Three spacers hold the drive motor's plate at a fixed height over the robot's main plate. Design one; they are all alike.

Measured from the main plate's top face, the motor plate's underside must be at 62 mm. An M8 × 80 screw passes down through the 8 mm motor plate and the spacer into a thread in the 12 mm main plate. It is tightened to about 10 kN.

The drive belt runs above and pulls the plate sideways, off centre, so one spacer can take up to 600 N. The pull reverses whenever the robot brakes.

Beside one of them another belt passes, its back 14.7 mm from the screw's axis. Keep a few millimetres clear of it.

The space is dry and closed. At 25 robots a year we need 75.

A plain sleeve is enough: 18 mm outside, 8.5 mm bore, 62 mm long. It is turned from 6061 bar, parted off and faced, because only the length matters. Three unequal sleeves would tilt the motor and make the belt climb its flanges.

The section is 198 mm², so 10 kN of clamping gives 51 MPa, well inside what 6061 takes.

Sideways, the worst sleeve sees 600 N. With both ends clamped that is 600 × 31 mm = 19 N m at each face. The faces begin to open at 10 kN × 2.75 mm = 27.5 N m, so the joint stays shut and the screw is not bent to and fro.

The 9 mm radius leaves 5.7 mm to the passing belt. Small 0.3 mm chamfers keep burrs off the end faces. No coating is needed in a dry space.

CAD program (FreeCAD, mm):

```python
"""Drive spacer."""

import FreeCAD as App
import Part
from FreeCAD import Vector

MAIN_Z, MAIN_T = 365, 12
MAIN_TOP = MAIN_Z + MAIN_T
DRIVE_BELT_Z = 458
MOTOR_FACE = 19  # below its belt
EDGE = 0.3  # lead-in chamfer


def sleeve(outside, inside, length):
    tube = Part.makeCylinder(outside / 2, length).cut(Part.makeCylinder(inside / 2, length))
    rims = [e for e in tube.Edges if isinstance(e.Curve, Part.Circle)]
    return tube.makeChamfer(EDGE, rims)


result = sleeve(18, 8.5, DRIVE_BELT_Z - MOTOR_FACE - MAIN_TOP)
Part.show(result)
```
